An oil tank with pump and motor stands on the deck of a travelling machine, on a thin upright plate at each end. This part fixes one such plate to the deck.

- Datum: the upright's inner face. The upright is 4.76 mm thick and 760 mm wide, and its lower edge rests on the deck.
- Two M10 threads in the deck lie 103.5 mm inward of that face, 500 mm apart and central.
- The tank's underside is 260 mm above the deck.
- The filled unit weighs about 1 t. Stopping adds 2 kN along the line of the uprights, which stand 1,590 mm apart, at a height of 600 mm.
- It must unbolt for service.
- Eight a year.

The weight goes down through the upright itself, so the foot only has to keep the tank in place. Stopping shifts 2 × 600 / 1,590 = 0.75 kN from one upright to the other, far less than the 5 kN resting on each. The unit therefore doesn't tip. But each upright also bends like a leg between deck and tank: 1 kN over half of the 260 mm makes 130 N m at its foot. When the tank pushes outward, this pulls on the two screws, 103.5 mm inward, with 1.3 kN together. That and the side force are little for two M10.

A length of S235 flat bar does this: 127 wide, 12.7 thick and 640 long, sawn and drilled. One long edge is welded to the upright's inner face, and stiffens its thin lower edge. The bar reaches inward under the tank, where it trips nobody.

Two 11 mm holes take the M10 screws. They keep 23.5 mm to the free edge and 70 mm to the ends, and stand far enough from the upright for a spanner to swing under the tank.

The model, in OpenSCAD:

```openscad
// Tank foot.
//
// The origin is the bar's centre. X points inward from the upright, whose inner face is at x = -63.5;
// Y points up from the deck, which is at y = -6.35; Z runs along the upright.

$fn = 96;

INCH = 25.4;
CLEAR_10 = 11;
SIDES = [-1, 1];
TANK_FOOT = [5 * INCH, 0.5 * INCH, 640];
TANK_FOOT_PITCH = 500;
TANK_BOLT_IN = 40;
eps = 0.1;

difference() {
    cube(TANK_FOOT, center = true);
    for (side = SIDES)
        translate([TANK_BOLT_IN, 0, side * TANK_FOOT_PITCH / 2])
            rotate([90, 0, 0])
                cylinder(d = CLEAR_10, h = TANK_FOOT.y + 2 * eps, center = true);
}
```
